Up to ten cables climb through a 72 mm hole in a 4.8 mm aluminium deck, and this part keeps them off the sharp edge and takes their weight off the plugs. The same part serves a second such deck with other cables, and between them the two use thirteen places. Counted from the robot's left toward its rear, they come at these angles, with the cables' diameters: 0° 4 mm, 45° 6, 67.5° 3, 90° 4, 112.5° 4, 135° 7, 157.5° 6, 180° 6, 202.5° 6, 225° 3, 270° 3, 292.5° 3 and 315° 5. Plugs of up to 12 × 9 mm are already on the leads and must pass. The robot works indoors and shakes a little over sills. Each has two such decks, so twenty are needed a year.

Since the plugs are already on, a closed hole for each cable will not do. I cut keyholes that open toward the middle. A plug goes up through a central opening, 42 mm across its corners, and the cable is then pressed sideways into its seat.

The neck of each keyhole is 1.5 mm narrower than its cable, so the part must give and spring back. EPDM sheet of 3 mm does that, and a laser cuts it without a tool.

Each seat is 0.5 mm smaller than its cable, so that the rubber squeezes the cable and holds it at the height where it was pressed in. A seat of the cable's own diameter wouldn't grip, and the cable could slide down until it hung on its plug.

The seats lie on a 27 mm radius. The largest cable then stays 5.5 mm inside the deck's edge, and at least 4.5 mm of rubber remains between neighbouring seats. The outside is 86 mm, which leaves a ring 7 mm wide to glue on the deck.

The part in CadQuery (millimetres):

```python
"""Cable comb. Each cable is pressed sideways into its keyhole, which keeps it off the deck's edge and takes its weight off the plugs"""

import cadquery as cq

COMB_D, COMB_BORE, COMB_T, LANE_R = 86, 42, 3, 27  # rubber cable combs over the decks' central holes
LANES = {0: 4, 45: 6, 67.5: 3, 90: 4, 112.5: 4, 135: 7, 157.5: 6, 180: 6, 202.5: 6, 225: 3, 270: 3, 292.5: 3, 315: 5}  # azimuth and cable diameter

comb = cq.Workplane("XY").circle(COMB_D / 2).polygon(8, COMB_BORE).extrude(COMB_T)

for azimuth, d in LANES.items():
    keyhole = (
        cq.Workplane("XY")
        .moveTo(LANE_R, 0)
        .circle((d - 0.5) / 2)  # smaller than the cable, to grip it
        .extrude(COMB_T)
        .moveTo(LANE_R * 3 / 4, 0)
        .rect(LANE_R / 2, d - 1.5)
        .extrude(COMB_T)
    )
    comb = comb.cut(keyhole.rotate((0, 0, 0), (0, 0, 1), azimuth))

result = comb
```
